Design the body that carries an adjustable 45° mirror in a closed laser beam path. Datum: the point where the beam meets the mirror. The beam, up to 18 mm across, enters along +x and leaves along -z.

- Exit side: a flange 48 mm square at z = -33, with four M4 screws at ±17 mm that enter up to 6 mm.
- Entry side: a bellows plate at x = -33, with two M3 screws at y = ±19.5, z = -28, entering 6 mm.
- Mirror side: a tilting plate, held off by spring stacks that bear 3 mm in front of the mirror's face, on the beam's side, with 85 N each. Its three M3 x 0.25 adjusting screws run square to the mirror and reach 7 mm in front of that face. In the mirror's plane they stand at (28, 0), (-19, 18) and (-19, -18) mm; the first axis points toward +x and -z. The plate's front lies 1 mm in front of the mirror's face, and the springs are 8 mm across.
- The block is carried on axes that brake at up to 67 m/s². The aim must hold.
- 160 a year.

Aim depends on three faces keeping their angles, so I mill the block from solid 6061-T6 instead of folding or welding it. It is 48 mm wide, like its flange.

Two 22 mm bores cross at the datum and leave 2 mm round the beam. The entry and exit faces lie 33 mm from it. The third face is cut at 45°, 3 mm in front of the mirror's face, where the springs bear.

The adjusting screws reach 4 mm into that face, and their threads are 6 mm deep to leave travel. One turn of the single screw at 28 mm tilts the mirror by 0.25 / 47 = 5.3 mrad, fine enough to set by hand. The threads for flange and bellows are blind and 7 mm deep, so that no chips or smoke pass through into the beam's way.

The beam path has to be closed at the mirror too: between the third face and the tilting plate lies a slit of 3 - 1 = 2 mm, and left open it would let smoke and stray light pass. So I stick a ring of soft, flame-resistant, closed-cell silicone foam, 3 mm thick and squeezed to 2, on the anodised third face before the plate goes on. The bores' mouth is 37 x 22 mm, so the ring is an oval of 39 x 26 mm inside and 46 x 34 mm outside, its long way toward the single screw; it clears the springs by 1 mm. It pushes the plate the same way as they do, and gives when the plate is tilted. The ring is cut from self-adhesive sheet as a piece of its own, so the program draws the block without it.

The outline is milled from both sides in the vise, and a jig guides the cross holes. Three corners of the outline have a 1 mm radius. The block is black anodised.

CAD program (CadQuery, mm):

```python
"""Mirror block. The beam enters along +x and leaves along -z, through the face that is screwed on.
A foam ring, stuck on the slanted face round the bores' mouth, closes the slit to the tilting plate; it is a piece of its own."""

import math
import cadquery as cq

PITCH = {3: 0.5, 4: 0.7, 5: 0.8, 6: 1, 8: 1.25, 10: 1.5, 12: 1.75, 20: 2.5}  # ISO metric coarse
MIRROR_REACH = 33
MIRROR_BLOCK = 48
MIRROR_BORE = 22
MIRROR_FACE = -3
MIRROR_BOLTS = [(u, v) for u in (-17, 17) for v in (-17, 17)]
TILT_SCREWS = [(28, 0), (-19, -18), (-19, 18)]
TILT_PITCH = 0.25
BELLOWS_SCREWS = [(-19.5, 28), (19.5, 28)]


def hole(plane, points, d, depth):
    """Plain holes, or threads through a wall at their major diameter."""
    return cq.Workplane(plane).pushPoints(points).circle(d / 2).extrude(depth)


def blind_thread(plane, points, m, depth, pitch=None):
    pitch = pitch or PITCH[m]
    return hole(plane, points, m, depth).union(hole(plane, points, m - pitch, depth + 2 * pitch))


MIRROR_NORMAL = cq.Vector(1, 0, 1).normalized()

reach, half, cut = MIRROR_REACH, MIRROR_BLOCK / 2, -MIRROR_FACE * math.sqrt(2)

# Each plane lies on a face of the block and points into it.
bottom = cq.Plane((0, 0, -reach), (1, 0, 0), (0, 0, 1))
side = cq.Plane((-reach, 0, 0), (0, 1, 0), (1, 0, 0))
slant = cq.Plane(MIRROR_NORMAL * MIRROR_FACE, (1, 0, -1), MIRROR_NORMAL * -1)

mount = (
    cq.Workplane("XZ")
    .polyline([(-reach, -reach), (half, -reach), (half, -half - cut), (-half - cut, half), (-reach, half)])
    .close()
    .extrude(MIRROR_BLOCK / 2, both=True)
    .edges("|Y and (<X or <Z)")
    .fillet(1)
    .cut(hole(side, [(0, 0)], MIRROR_BORE, reach + half))
    .cut(hole(bottom, [(0, 0)], MIRROR_BORE, reach + half))
    .cut(blind_thread(bottom, MIRROR_BOLTS, 4, 7))
    .cut(blind_thread(side, [(u, -v) for u, v in BELLOWS_SCREWS], 3, 7))
    .cut(blind_thread(slant, TILT_SCREWS, 3, 6, TILT_PITCH))
)

result = mount
```
